- Carries rotor, brake hub and encoder of a servo motor and drives the machine; 30,000 a year.
- Stations from the mounting face, minus toward the rear.
- Output: plain, 19 h6, tip at +40.
- Bearings: 6204 (bore 20) from 0 to −14, held both ways; 6202 (bore 15) from −118.5 to −129.5.
- Rotor: two sintered cores between two discs, all bore 24 H7, from −21 to −74. Brake hub: sintered, bore 20 H7, −82.5 to −92.5. Cores and hub have 4 mm keyways in line and must not be stretched.
- Encoder hub: bore 8 H7, front face at −135.5, M3 set screw at −138.7 in line with the keyways.
- The brake leaves a 21 mm passage from −99.5 to −117.6.
- Loads: 392 N across the tip, 147 N along, 7.2 N m, 6000 rpm.

Everything behind the front bearing goes on from the rear, so the diameters fall that way from a 27 mm collar: 24, 23, 20, 19.3, 15, 12 and 8 mm. The collar backs the front bearing on one side and the rotor on the other.

C45 bar, turned and then ground on the seats, is enough. The rear bearing's 157 N at 111 mm gives 24 MPa in the 19.5 mm run-out groove behind the front seat.

Bearing seats are 0.01 mm over size for a press fit. The seats for cores and hub are 0.03 mm under, because a press fit would split sintered steel at its keyway. Adhesive fills that play, and keys in slots 36 and 8 mm long carry the torque.

Two circlip grooves hold the front bearing and the brake hub. At 19.3 mm the shaft clears the brake's passage by 0.85 mm a side. A flat on the 8 mm stub takes the set screw and fixes the encoder's angle to the keyways.

The part in build123d (millimetres):

```python
"""Shaft."""

from math import radians, tan
from build123d import *

PILOT_H = 3
Z_TIP = 40
Z_BACK = -132.5
SLIP = 0.03
LEAD_IN = 0.5
FRONT_BEARING = (20, 47, 14, 28.6)  # 6204: bore, outside, width, inner ring
REAR_BEARING = (15, 35, 11, 21.4)  # 6202
Z_FRONT_BEARING, Z_REAR_BEARING = -FRONT_BEARING[2], -129.5  # their rear faces
CIRCLIP_D = 19
CIRCLIP_GROOVE = 1.3
SHEET_T = 0.5
SHEETS = 90
STACK_L, Z_STACK = SHEETS * SHEET_T, -25
Z_STACK_END = Z_STACK - STACK_L
CORE_BORE = 24
KEY_W = 4
KEY_SUNK = 2.5
CORE_KEY_L, HUB_KEY_L = 36, 8
BALANCE_T = 4
HUB_BORE, HUB_L, Z_HUB = 20, 10, -82.5
STUB_D = 8
STUB_L = 6
STUB_FLAT = 0.5
DISC_HUB_AT = 3
SET_SCREW_AT = 3.2
BEARING_FIT = 0.01  # k5
SHAFT_D = 19  # h6
SHAFT_STEPS = [
    (SHAFT_D, PILOT_H),
    (FRONT_BEARING[0] + BEARING_FIT, Z_FRONT_BEARING),
    (27, Z_STACK + BALANCE_T),
    (CORE_BORE - SLIP, Z_STACK_END - BALANCE_T - 1),  # keyed and bonded, since a press fit would split sintered steel at its keyway
    (23, Z_HUB),
    (HUB_BORE - SLIP, Z_HUB - HUB_L - 3),  # likewise
    (19.3, Z_REAR_BEARING + REAR_BEARING[2]),
    (REAR_BEARING[0] + BEARING_FIT, Z_REAR_BEARING - 1),
    (12, Z_BACK - DISC_HUB_AT),
    (STUB_D - 0.01, Z_BACK - DISC_HUB_AT - STUB_L),
]
CENTRE_H = 3  # 60 degree centre hole in each end
UNDERCUT_W, UNDERCUT_H = 1, 0.25  # wheel run-out at each ground shoulder
CIRCLIP_STATIONS = (0, Z_HUB - HUB_L - CIRCLIP_GROOVE)  # rear flanks of the two grooves
KEYWAYS = [(CORE_BORE, (Z_STACK + Z_STACK_END) / 2, CORE_KEY_L), (HUB_BORE, Z_HUB - HUB_L / 2, HUB_KEY_L)]  # seat, middle, length
Z_SET_SCREW, FLAT_L = Z_BACK - DISC_HUB_AT - SET_SCREW_AT, 3.6


def lean(height, draft):
    return height * tan(radians(draft))


def outline(points, plane=Plane.XY, rounds=()):
    """A closed polygon; rounds lists (corner number, radius)."""
    with BuildSketch() as sketch:
        with BuildLine():
            Polyline(*points, close=True)
        make_face()
        for k, r in rounds:
            fillet(sketch.vertices().sort_by_distance((*points[k], 0))[0], r)
    face = sketch.face()
    return plane * (face if face.normal_at().Z > 0 else -face)


def turned(points, rounds=()):
    """Half a section through the axis, as (radius, z)."""
    return outline(points, Plane.XZ, rounds)


def band(r0, r1, z0, z1):
    return turned([(r0, z0), (r1, z0), (r1, z1), (r0, z1)])


GROUND_STEPS = (0, 1, 3, 5, 7, 9)
COLLAR = 2  # the largest step


def shaft_steps():
    """Each step as radius, front station, rear station."""
    ends = [Z_TIP] + [z for _, z in SHAFT_STEPS]
    return [(d / 2, front, rear) for (d, rear), front in zip(SHAFT_STEPS, ends)]


def undercuts():
    """Root radius and rear station of each run-out groove."""
    return [(r - UNDERCUT_H, rear if k < COLLAR else front - UNDERCUT_W) for k, (r, front, rear) in enumerate(shaft_steps()) if k in GROUND_STEPS[1:]]


def step_chamfer(k):
    return 0.3 if k in (1, 3, 5) else LEAD_IN


mouth, end = lean(CENTRE_H, 30), SHAFT_STEPS[-1][1]
points = [(0, Z_TIP - CENTRE_H), (mouth, Z_TIP)]
for k, (r, front, rear) in enumerate(shaft_steps()):
    c = step_chamfer(k)
    points += [(r - c, front), (r, front - c)] if k <= COLLAR else [(r, front)]
    points += [(r, rear + c), (r - c, rear)] if k >= COLLAR else [(r, rear)]
with BuildPart() as part:
    revolve(turned(points + [(mouth, end), (0, end + CENTRE_H)]), Axis.Z)
    for r, z in undercuts():
        revolve(band(r, 20, z, z + UNDERCUT_W), Axis.Z, mode=Mode.SUBTRACT)
    for z in CIRCLIP_STATIONS:
        revolve(band(CIRCLIP_D / 2, 20, z, z + CIRCLIP_GROOVE), Axis.Z, mode=Mode.SUBTRACT)
    for d, z, length in KEYWAYS:
        with BuildSketch(Plane.YZ.offset(d / 2 - KEY_SUNK)):
            with Locations((0, z)):
                SlotOverall(length, KEY_W, rotation=90)
        extrude(amount=2 * KEY_SUNK, mode=Mode.SUBTRACT)
    with Locations((STUB_D - STUB_FLAT, 0, Z_SET_SCREW)):
        Box(STUB_D, STUB_D, FLAT_L, mode=Mode.SUBTRACT)  # flat for the set screw

result = part.part
```
